Two joints of an industrial robot are driven by the same servo motor, each through a spur gear. One pinion is wanted that serves both. Datum: the shoulder on the motor's shaft, with lengths counted toward the shaft's end.

- Shaft: 35 mm in diameter, 74 mm long, with a 10 x 8 x 50 key and an M12 thread in its end. A washer of 44 x 6 mm goes under the end screw.
- Mating gears, module 3, 20°: 118 teeth at 216 mm between centres, toothed from 90.5 to 115 mm; and 54 teeth at 120 mm, toothed from 89 to 115 mm.
- Motor and pinion must come out together through the motor's 114 mm pilot bore and the 104 mm cast hole behind it.
- Torque up to 91 N m, reversing; 3,000 rpm at most; in grease.
- 600 a year.

Both centre distances give the same answer: 2 x 216 / 3 - 118 = 26 teeth, and 2 x 120 / 3 - 54 = 26. The tip circle is 84 mm, well inside the 104 mm hole.

The teeth run from 87 to 117 mm, so they overlap either gear by 2 mm or more at each end. They lie beyond the shaft's end, so a 58 mm hub carries them out. Its 35 mm bore is 75 mm deep, 1 mm more than the shaft, so that the end screw clamps the pinion against the shoulder. From there a 45 mm counterbore takes washer and screw inside the gear, and still leaves nearly 13 mm of rim under the teeth.

At 91 N m the tooth force is 91 / 0.039 = 2,330 N, about 80 MPa at the root. Constant reversing asks for hard flanks: 16MnCr5, turned, broached for the key, hobbed and case-hardened, with bore and flanks ground afterwards.

CAD program (FreeCAD, mm):

```python
"""Main pinion."""

import math
import FreeCAD as App
import Part
from FreeCAD import Vector

Z = Vector(0, 0, 1)
MAIN_KEY = (10, 8, 50, 5)  # DIN 6885 A: w, h, length, sunk
STEP = 0.5  # lead-in of turned pieces
PINION_TEETH = (3, 26, 0.15)  # module, count, backlash

module, count, backlash = PINION_TEETH
pitch = module * count / 2
tip = module * (count + 2)

# (diameter, end) of each run, from z = 0
PINION = ([(58, 87), (tip, 117)], [(35, 75), (45, 117)])


def turned(outside, inside):
    """The turned piece, with a lead-in on each square edge."""
    (hub, shoulder), (head, end) = outside
    (bore, seat), (recess, _) = inside
    corners = [
        (hub / 2 - STEP, 0),
        (hub / 2, STEP),
        (hub / 2, shoulder),
        (head / 2 - STEP, shoulder),
        (head / 2, shoulder + STEP),
        (head / 2, end - STEP),
        (head / 2 - STEP, end),
        (recess / 2 + STEP, end),
        (recess / 2, end - STEP),
        (recess / 2, seat),
        (bore / 2 + STEP, seat),
        (bore / 2, seat - STEP),
        (bore / 2, STEP),
        (bore / 2 + STEP, 0),
    ]
    points = [Vector(r, 0, z) for r, z in corners]
    section = Part.Face(Part.makePolygon(points + points[:1]))
    return section.revolve(Vector(0, 0, 0), Z, 360)


def flank(radius):
    """Half the angle of a tooth gap at this radius: 20 degree involute."""
    angle = math.radians(20)
    roll = math.acos(min(1, pitch * math.cos(angle) / radius))
    return (math.pi * module / 2 + backlash) / (2 * pitch) + math.tan(roll) - roll - (math.tan(angle) - angle)


def polar(radius, angle, z):
    return Vector(radius * math.cos(angle), radius * math.sin(angle), z)


def tooth_gap(z):
    """The gap that the hob cuts on +X."""
    root = pitch - 1.25 * module
    foot = max(root, pitch * math.cos(math.radians(20)))
    radii = (foot, pitch, pitch + 1.2 * module)
    left, right = [[polar(r, side * flank(r), z) for r in radii] for side in (1, -1)]
    inner = [right[0], left[0]]
    if foot > root:
        inner[1:1] = [polar(root, side * flank(foot), z) for side in (-1, 1)]
    edges = [
        Part.Arc(*left).toShape(),
        Part.makeLine(left[2], right[2]),
        Part.Arc(*right[::-1]).toShape(),
    ]
    edges += [Part.makeLine(a, b) for a, b in zip(inner, inner[1:])]
    return Part.Face(Part.Wire(edges))


outside, inside = PINION
z0, z1 = outside[0][1], outside[1][1]
gap = tooth_gap(z0).extrude(Z * (z1 - z0))
gaps = [gap.rotated(Vector(0, 0, 0), Z, 360 * k / count) for k in range(count)]
gear = turned(outside, inside).cut(gaps)

bore, end = inside[0]
w, h, _, sunk = MAIN_KEY
keyway_top = bore / 2 + h - sunk + 0.3
hub_keyway = Part.makeBox(keyway_top, w, end, Vector(0, -w / 2, 0))

result = gear.cut(hub_keyway).removeSplitter()
Part.show(result)
```
